- Closes the watertight box of a pool robot, with a lithium battery inside, and carries two pump motors. Outside pressure is 30 kPa.
- Datum: robot's centre line, y rearward, z above the floor, mm.
- Box: face at z 114, mouth 216 x 142 centred at y −59.5. The O-ring lies 4 outside the mouth. Sixteen 3.5 screws, mirrored about both centre lines, at (113.5, 76.5), (118.5, 24), (67.5, 81.5), (22.5, 81.5) from the mouth's centre.
- Motors: 42 x 55 at (±66, −34), shafts up, front faces at z 161, each with two 3 mm holes at radius 12.5. Peak torque 0.11 N m. A clamp below each takes screws 30 ahead and behind, at z 106.
- Each shaft needs a 625 bearing from z 161 and a 5 x 16 x 7 seal ending at z 175.
- Guide rings stand at z 175, three screws on radius 17.5. A socket in each, 22.1 wide and 3 deep, centres it on the boss round the seal.
- M12 fittings: y −77 at x 0, ±22, ±44; and (0, −34).

The battery calls for a flame-retardant plastic, and wells, bosses and ribs call for moulding, so the lid is injection moulded in PC-ABS V0.

A bare 3.5 mm plate isn't enough. By the plate formula, 30 kPa over 142 mm bends it 0.084 x 0.03 x 142⁴ / (2400 x 3.5³) = 10 mm. The formula holds only up to about half the thickness, 1.75 mm. Beyond that the plate also resists by stretching, so the true sag lies between the two, which is still too much. Five ribs 18 mm high cross the top, and a rim 9 mm high runs above the O-ring to keep the joint flat. A short skirt inside the mouth locates the lid.

Each motor hangs in a well that rises to its front face. Two pegs enter the motor's holes and take the torque, so the clamp only has to press. Bosses beside the well carry the clamp's screws. If they ended level with the motor's tail, at z 106, a motor slightly short or bosses slightly long would leave the clamp nothing to press on. So they end 0.5 mm higher, at z 106.5, and the screws bend the clamp onto the motor.

Above the motor, the bearing goes in from the dry side and the seal from the wet side. Bearing seats are bored after moulding, slightly under size, because moulded bores vary too much for a press fit.

The model, in CadQuery:

```python
"""Box lid."""

import math
import cadquery as cq

SIDES = (1, -1)  # left, right
UP = cq.Vector(0, 0, 1)
DOWN = cq.Vector(0, 0, -1)
DRAFT = 1
FINE_DRAFT = 0.6
WALL = 3
ROOT_R = 1.2
PILOT = {2.9: 2.3, 3.5: 2.8, 4.2: 3.3}  # by tapping screw
CLEAR = {2.5: 2.9, 2.9: 3.3, 3: 3.4, 3.5: 3.9, 4.2: 4.6}
BOSS = {2.9: 6.4, 3.5: 7.2, 4.2: 8.6}
BOX_W = 216
BOX_L = 142
BOX_Y = -59.5
BOX_TOP = 114
BOX_WALL = 3.5
BOX_CORNER = 6
LID_TOP = BOX_TOP + BOX_WALL
LID_RIB_H = 18
LID_RIM_H = 9
BOX_FLANGE = 15
GROOVE_OUT = 4
BOX_SCREWS = [(s * x, BOX_Y + t * y) for s in SIDES for t in SIDES for x, y in ((113.5, 76.5), (118.5, 24), (67.5, 81.5), (22.5, 81.5))]
B625 = (5, 16, 5)
SEAL_W = 7
SEAT_GRIP = 0.06
PUMP_X = 66
PUMP_Y = -34
PUMP_D = 42
PUMP_L = 55
PUMP_TOP = 161
PUMP_PEG_R = 12.5
CLAMP_SPAN = 60
CLAMP_GAP = 0.5  # the clamp's bosses end this far above the motor's tail, so the screws bend the clamp onto it
RING_Z = 175
RING_SCREW_R = 17.5
PORTS = (-44, -22, 0, 22, 44)
PORT_Y = -77
LID_HOLES = [*[(x, PORT_Y) for x in PORTS], (0, PUMP_Y)]  # the last takes the relief valve


def slope(degrees):
    return math.tan(math.radians(degrees))


def polar(radius, degrees, centre=(0, 0)):
    return centre[0] + radius * math.cos(math.radians(degrees)), centre[1] + radius * math.sin(math.radians(degrees))


def level(z):
    return cq.Workplane("XY", origin=(0, 0, z))


def box_mouth(grow=0.0):
    return cq.Sketch().rect(BOX_W + 2 * grow, BOX_L + 2 * grow).vertices().fillet(BOX_CORNER + grow)


def tapered(grow, z, height, draft=DRAFT):
    """The box's mouth, grown and raised from z, narrowing by the draft."""
    end = box_mouth(grow - abs(height) * slope(draft)).moved(cq.Location(cq.Vector(0, 0, height)))
    return cq.Workplane("XY", origin=(0, BOX_Y, z)).placeSketch(box_mouth(grow), end).loft(ruled=True)


def posts(points, z, diameter, length, way=UP, draft=FINE_DRAFT):
    """Round bosses or core pins of that diameter at their start, narrowing along their way."""
    cone = cq.Solid.makeCone(diameter / 2, diameter / 2 - length * slope(draft), length, dir=way)
    return level(z).pushPoints(points).eachpoint(lambda loc: cone.moved(loc), True)


def pilots(points, z, screw, length, way=UP):
    """The cored holes of tapping screws."""
    return posts(points, z, PILOT[screw] + 0.1, length, way)


def turned(profile, points):
    """An outline of (r, z) or (r, z, radius) turned about the upright through each point."""
    sketch = cq.Sketch().polygon([p[:2] for p in profile + profile[:1]])
    for r, z, radius in [p for p in profile if len(p) > 2]:
        sketch = sketch.reset().vertices(cq.selectors.NearestToPointSelector((r, z, 0))).fillet(radius)
    body = cq.Workplane("XZ").placeSketch(sketch.reset()).revolve(360, (0, 0, 0), (0, 1, 0)).val()
    return level(0).pushPoints(points).eachpoint(lambda loc: body.moved(loc), True)


pumps = [(s * PUMP_X, PUMP_Y) for s in SIDES]
clamp_screws = [(x, y + t * CLAMP_SPAN / 2) for x, y in pumps for t in SIDES]
ring_screws = [polar(RING_SCREW_R, 90 + 120 * k, at) for at in pumps for k in range(3)]

well, lean, seat = PUMP_D / 2 + 0.2, (PUMP_TOP - BOX_TOP) * slope(FINE_DRAFT), (B625[1] - SEAT_GRIP) / 2
roof, bearing_top, half_w, half_l = PUMP_TOP + BOX_WALL, PUMP_TOP + B625[2], BOX_W / 2 + GROOVE_OUT + 0.5, BOX_L / 2 + GROOVE_OUT + 0.5

lip = tapered(-0.3, BOX_TOP, -2.5, 8).cut(tapered(-2.6, BOX_TOP, -2.5, -2))
rim = tapered(GROOVE_OUT + 1.2, LID_TOP, LID_RIM_H, FINE_DRAFT).cut(tapered(GROOVE_OUT - 1.2, LID_TOP, LID_RIM_H, -FINE_DRAFT))
cross_ribs = level(LID_TOP).pushPoints([(0, y) for y in (-102, -50, -18)]).rect(2 * half_w, 2.4).extrude(LID_RIB_H, taper=FINE_DRAFT)
long_ribs = level(LID_TOP).pushPoints([(x, BOX_Y) for x, _ in pumps]).rect(2.4, 2 * half_l).extrude(LID_RIB_H, taper=FINE_DRAFT)
housings = turned(
    [
        (0, BOX_TOP),
        (well + 6, BOX_TOP),
        (well + 6, LID_TOP),
        (well + lean + WALL, LID_TOP, BOX_WALL / 2),
        (well + WALL, roof, 2),
        (seat + 3.1, roof, BOX_WALL / 2),
        (seat + 3, RING_Z),
        (0, RING_Z),
    ],
    pumps,
)
# motor well, seat of a 625 bearing, seat of a DIN 3760 seal
wells = turned(
    [
        (0, BOX_TOP),
        (well + lean, BOX_TOP),
        (well, PUMP_TOP, ROOT_R),
        (seat + 0.4, PUMP_TOP),
        (seat, PUMP_TOP + 0.5),
        (seat, bearing_top),
        (6, bearing_top),
        (6, RING_Z - SEAL_W),
        (seat, RING_Z - SEAL_W),
        (seat, RING_Z - 0.6),
        (seat + 0.4, RING_Z),
        (0, RING_Z),
    ],
    pumps,
)

lid = (
    tapered(BOX_FLANGE, BOX_TOP, BOX_WALL)
    .union(lip)
    .union(rim)
    .union(cross_ribs.union(long_ribs))
    .union(housings)
    .union(posts(ring_screws, RING_Z, BOSS[2.9], RING_Z - roof, DOWN, -FINE_DRAFT))
    .union(posts(clamp_screws, BOX_TOP, BOSS[2.9] + 0.2, BOX_TOP - PUMP_TOP + PUMP_L - CLAMP_GAP, DOWN))
    .cut(wells)
    .union(posts([(x + s * PUMP_PEG_R, y) for x, y in pumps for s in SIDES], PUMP_TOP, 2.9, 3, DOWN, 3))
    .cut(pilots(ring_screws, RING_Z, 2.9, 9, DOWN))
    .cut(pilots(clamp_screws, PUMP_TOP - PUMP_L + CLAMP_GAP, 2.9, 9))
    .cut(level(BOX_TOP).pushPoints(BOX_SCREWS).circle(CLEAR[3.5] / 2).extrude(BOX_WALL))
    .cut(posts(LID_HOLES, BOX_TOP, 12.2, BOX_WALL))
)

result = lid
```
